- One side of a small robot's knee: the outer one on the left leg, the inner one on the right. It carries the knee's bearing on that side and closes the linkage in.
- Datum: knee axis and the thigh frame's face. y rearwards, z up, x away from the frame.
- Frame: M3 threads at (y, z) (−31.5, 63.5), (1.5, 71.5) and (−31.5, 29), and a 3 mm dowel at (−31.5, 70.5). Above z 75.5 the frame stands 1.3 mm out of its face.
- Bearing: a bush 8 × 10, 4 long, from x −0.2 to 3.8. It takes up to 2.3 kN, mostly up and down.
- Inside, a rod's eye of radius 6 moves on a radius of 17 round the knee, from 48° below the rear to 87° above it, up to x −0.4. A disc on the shin ends at x −4.5; a rib on it reaches x −0.4 within a radius of 18.
- A thigh cover lies outside, with its inner face at x 2.7, down to z 27.5. Its M2 screw at (2.5, 37.5) ends in this part, at x 0.3.
- Fingers must be kept out at the front.
- 80 a year.

The bush passes 2.3 kN to the thigh through a plate that has just 2.7 mm of room under the cover. That calls for strong aluminium: 7075, milled from both sides.

Under the cover the plate is 2.4 mm thick, which still gives the M2 screw five turns. Below the cover's edge it grows to a 46 mm disc, 4.5 mm thick, because the bush's seat is 3.8 mm deep. The thick part tapers upwards to the cover's edge and leads the load into the thin neck. The bush sees 2300 / (8 × 4) = 72 MPa.

A skirt 2 mm thick stands on the inner face and closes the gap to the shin's disc, down to 0.4 mm. It runs only from 120 to 280 degrees, counted from the rear over the top. The rod's eye needs the rest.

The dowel and the cones of the three countersunk screws together set the bush in line with the knee's other bearing.

CAD program (CadQuery, mm):

```python
"""Knee plate. The +x side of the knee: it carries the bush, and shuts in the crank and rod.

Drawn from the thigh's origin: the brief's datum lies at x 21.7, y 15, z -126.5.
"""

import math
import cadquery as cq

KNEE_Y, KNEE_Z = 15, -126.5  # knee axis in the thigh
CLEARANCE = {2: 2.4, 2.5: 2.9, 3: 3.4, 4: 4.5}
SUNK_HEAD = 2.24  # ISO 10642 head, in diameters
SNUG = 0.02
GAP = 0.3  # between the plate's top edge and the frame's shoulder
DOWEL_D = 3
MODULE_END = -36
FRAME_SHOULDER = -51
ANKLE_FLANGE_X = -21
FRAME_PAD_X = 21.7
PAD_END_Z = -101
PLATE_SCREWS, PLATE_DOWEL = ((-16.5, -63), (16.5, -55), (-16.5, -97.5)), (-16.5, -56)
PLATE_HALF, PLATE_THIN, PLATE_T, PLATE_LOBE, PLATE_LOBE_D = 20.5, 2.4, 4.5, (11, -99.5), 18
PLATE_SKIRT, PLATE_SKIRT_T, PLATE_SEAM = (120, 280), 2, (200, 3, 0.6)  # seam: angle, diameter and depth
SIDE_SCREWS = [(1, -17.5, -44), (1, 17.5, -44), (-1, -17.5, -44), (-1, 17.5, -44), (-1, 18.5, -70), (1, 17.5, -89)]
STUB_BUSH_D = 10
STUB_L = 4
STUB_BUSH_X = 21.5
LEVER_X = (ANKLE_FLANGE_X - MODULE_END, 17.2)
DRUM_D = 46


def across(x):
    """The plane at x: its sketch is in y and z, and extrudes toward +x."""
    return cq.Workplane("YZ", origin=(x, 0, 0))


def polar(r, angle, centre=(0, 0)):
    return (centre[0] + r * math.cos(math.radians(angle)), centre[1] + r * math.sin(math.radians(angle)))


def seat(mouth, d, depth, lead):
    """A flat-bottomed bore toward +x, with its lead-in."""
    return (
        cq.Workplane("XY", origin=mouth)
        .polyline([(0, 0), (0, d / 2 + lead), (lead, d / 2), (depth, d / 2), (depth, 0)])
        .close()
        .revolve(360, (0, 0, 0), (1, 0, 0))
    )


KNEE_AT = (KNEE_Y, KNEE_Z)
PLATE_CHAMFER, SKIRT_EDGE_X, PLATE_SEAM_R = 1.2, LEVER_X[1] + 0.4, (DRUM_D + PLATE_SEAM[1]) / 2 - PLATE_SEAM[2]


def knee_pad():
    """The thick disc about the knee, with its lobe."""
    r, lobe_r = DRUM_D / 2, PLATE_LOBE_D / 2
    dy, dz = PLATE_LOBE[0] - KNEE_Y, PLATE_LOBE[1] - KNEE_Z
    facing = math.degrees(math.atan2(dz, dy))
    turn = math.degrees(math.acos(r / math.hypot(dy, dz)))
    # both arcs touch the two lines that meet at PLATE_LOBE
    lobe_at = (PLATE_LOBE[0] - dy * lobe_r / r, PLATE_LOBE[1] - dz * lobe_r / r)
    return (
        across(FRAME_PAD_X)
        .moveTo(*polar(r, facing - turn, KNEE_AT))
        .lineTo(*polar(lobe_r, facing - turn, lobe_at))
        .threePointArc(polar(lobe_r, facing, lobe_at), polar(lobe_r, facing + turn, lobe_at))
        .lineTo(*polar(r, facing + turn, KNEE_AT))
        .threePointArc(polar(r, facing + 180, KNEE_AT), polar(r, facing - turn, KNEE_AT))
        .close()
        .extrude(PLATE_T)
        .faces(">X")
        .edges()
        .chamfer(PLATE_CHAMFER)
    )


def neck():
    """The thin plate that reaches up to the frame's shoulder."""
    top = FRAME_SHOULDER - GAP
    disc = across(FRAME_PAD_X).center(*KNEE_AT).circle(DRUM_D / 2).extrude(PLATE_THIN)
    # the corners that a cutter leaves round
    inside_corners = cq.selectors.BoxSelector(
        (FRAME_PAD_X - 1, -2, PAD_END_Z - 10), (FRAME_PAD_X + PLATE_T, PLATE_HALF + 1, PAD_END_Z + 1)
    )
    return (
        across(FRAME_PAD_X)
        .polyline([(-PLATE_HALF, top), (PLATE_HALF, top), (PLATE_HALF, KNEE_Z),
                   (-1, KNEE_Z), (-1, PAD_END_Z), (-PLATE_HALF, PAD_END_Z)])
        .close()
        .extrude(PLATE_THIN)
        .edges("|X")
        .edges(">Z or <Y")
        .fillet(2)
        .union(disc)
        .edges("|X")
        .edges(inside_corners)
        .fillet(3.2)
    )


def skirt():
    """An arc-shaped rib with round ends, under the disc's rim."""
    start, end = PLATE_SKIRT
    middle, half = (start + end) / 2, PLATE_SKIRT_T / 2
    rim = DRUM_D / 2 - half - 0.1
    return (
        across(SKIRT_EDGE_X)
        .moveTo(*polar(rim + half, start, KNEE_AT))
        .threePointArc(polar(rim + half, middle, KNEE_AT), polar(rim + half, end, KNEE_AT))
        .threePointArc(polar(half, end + 90, polar(rim, end, KNEE_AT)), polar(rim - half, end, KNEE_AT))
        .threePointArc(polar(rim - half, middle, KNEE_AT), polar(rim - half, start, KNEE_AT))
        .threePointArc(polar(half, start - 90, polar(rim, start, KNEE_AT)), polar(rim + half, start, KNEE_AT))
        .close()
        .extrude(FRAME_PAD_X - SKIRT_EDGE_X)
    )


def plain_knee_plate():
    face = across(FRAME_PAD_X + PLATE_THIN)
    taps = [(y, z) for s, y, z in SIDE_SCREWS if s > 0 and z < FRAME_SHOULDER]
    return (
        knee_pad()
        .union(neck())
        .union(skirt())
        .cut(seat((FRAME_PAD_X, *KNEE_AT), STUB_BUSH_D, STUB_BUSH_X + STUB_L - FRAME_PAD_X, 0.3))
        .copyWorkplane(face)
        .pushPoints(PLATE_SCREWS)
        .cskHole(CLEARANCE[3], SUNK_HEAD * 3, 90)
        .copyWorkplane(face)
        .pushPoints([PLATE_DOWEL])
        .hole(DOWEL_D + SNUG)
        .copyWorkplane(face)
        .pushPoints(taps)
        .hole(2)
    )


seam = (
    across(SKIRT_EDGE_X)
    .center(*polar(PLATE_SEAM_R, PLATE_SEAM[0], KNEE_AT))
    .circle(PLATE_SEAM[1] / 2)
    .extrude(DRUM_D)
)

result = plain_knee_plate().cut(seam)
```
